At the front of a syringe pump, an upright plate supports the barrel a second time and closes the frame. Measure from the bench, the centreline and the plate's front face.
- The barrel, 6.6 to 50 mm across, also rests in a plate behind. That seat is an arc of 25 mm radius centred 98.4 mm up, running into a V with 15 degree slopes, lowest at 72.5 mm. Both must hold the barrel level.
- Two 8 mm rods at ±29 mm, 45 mm up, enter from behind and end 0.1 mm short of the front face. A screw and 10 mm washer on each pull on the plate, up to 320 N together.
- Two M3 standoffs at ±29 mm, 57.5 mm up, end 9 mm behind the front face.
- Two anchor tabs, 10.6 mm wide and 9.5 to 10.5 mm high, enter at ±27.5 mm, undersides 68 mm up.
- A clamp presses the barrel down with about 250 N on this plate; the tabs pull up equally.
- 300 a year, no tooling.

To keep barrels level, this seat has to copy the other one exactly. A laser does that from the same outline, so I use 10 mm acrylic sheet. The windows are cut in the same pass, 11.2 x 10.8 mm, which leaves 0.3 mm beside each tab.

The clamp bends the plate between the two tabs and the barrel. With 125 N at each tab, the 17.5 mm of plate under the V sees 125 x 27.5 / (10 x 17.5²/6) = 6.7 MPa, which acrylic carries.

The rods' washers lie on the untouched front face. The standoffs' seats are milled from behind to leave 9 mm, so the sheet's thickness doesn't shift the plate. The rod holes are reamed to 8.05 mm, with lead-ins at the rear where the rods enter.

The plate needn't reach the bench, as rods and standoffs carry it; it starts 20 mm up. It also has a 16 mm opening below the seat and two spare holes.

The model, in CadQuery:

```python
"""End plate, drawn lying on its front face, where the rods' washers go: y is the height above the bench, z runs to the rear."""

from math import cos, radians, sin
import cadquery as cq

SHEET = 10
SHEET_BAND = 0.5  # the cast acrylic is bought graded to plus or minus this
SEAT = 9  # standoffs stand on seats milled this far from each plate's other face, so the frame's length doesn't hang on the sheet
SEAT_D = 6.5
WIDTH = 80
FRONT_TOP = 86
TOP_RADIUS = 5
FOOT_RADIUS = 2
AXIS_Z = 47
ROD_Y = 29
ROD_Z = 45
STANDOFF_RISE = 12.5
END_OPENING = 16
ROD_HOLE = 8.05
LEAD_IN = 0.8  # 0.3 is left on the thinnest sheet
CLEAR = {3: 3.4, 4: 4.5, 6: 6.6}
MODULE = 20
BARREL_MAX = 50
SEAT_Z = 72.5  # bottom of the seat's V
SEAT_SLOPE = 15
SHOULDER_RADIUS = 2
STUD_Y = 27.5
ANCHOR_Z = 68
FRONT_TAB = 10.6
TAB_PLAY = 0.3
WINDOW_HEIGHT = SHEET + SHEET_BAND + TAB_PLAY
BARREL_Z = SEAT_Z + BARREL_MAX / 2 / cos(radians(SEAT_SLOPE))  # axis of the largest barrel


def pair(y, z):
    return [(-y, z), (y, z)]


RODS = pair(ROD_Y, ROD_Z)
UPPER_STANDOFFS = pair(ROD_Y, ROD_Z + STANDOFF_RISE)
STANDOFFS = UPPER_STANDOFFS + pair(ROD_Y, ROD_Z - STANDOFF_RISE)


def plate_outline(bottom, top):
    return (
        cq.Workplane("XY")
        .moveTo(0, (bottom + top) / 2)
        .rect(WIDTH, top - bottom)
        .extrude(SHEET)
        .edges("|Z and >Y")
        .fillet(TOP_RADIUS)
        .edges("|Z and <Y")
        .fillet(FOOT_RADIUS)
    )


def front_blank(bottom, tab, opening=0):
    """The seat's arc takes the largest barrel; its V centres the smallest and lifts it to the clamp."""
    radius, slope = BARREL_MAX / 2, radians(SEAT_SLOPE)
    touch_y, touch_z = radius * sin(slope), BARREL_Z - radius * cos(slope)
    inner = WIDTH / 2 - 2 * TOP_RADIUS
    shoulders = cq.selectors.BoxSelector(
        (-inner, FRONT_TOP - 1, -1), (inner, FRONT_TOP + 1, SHEET + 1)
    )
    blank = (
        plate_outline(bottom, FRONT_TOP)
        .moveTo(-touch_y, touch_z)
        .lineTo(0, SEAT_Z)
        .lineTo(touch_y, touch_z)
        .threePointArc((0, BARREL_Z + radius), (-touch_y, touch_z))
        .close()
        .cutBlind(SHEET)
        .edges("|Z")
        .edges(shoulders)
        .fillet(SHOULDER_RADIUS)
        .pushPoints(pair(STUD_Y, ANCHOR_Z + WINDOW_HEIGHT / 2))
        .rect(tab + 2 * TAB_PLAY, WINDOW_HEIGHT)
        .cutBlind(SHEET)
    )
    if opening:
        blank = blank.pushPoints([(0, AXIS_Z)]).circle(opening / 2).cutBlind(SHEET)
    return blank


plate = (
    front_blank(MODULE, FRONT_TAB, END_OPENING)
    .faces(">Z")
    .workplane(origin=(0, 0, 0))
    .pushPoints(STANDOFFS)
    .hole(CLEAR[3])
    .pushPoints(UPPER_STANDOFFS)
    .circle(SEAT_D / 2)
    .cutBlind(SEAT - SHEET)
    .pushPoints(RODS)
    .cskHole(ROD_HOLE, ROD_HOLE + 2 * LEAD_IN, 90)
)

result = plate
```
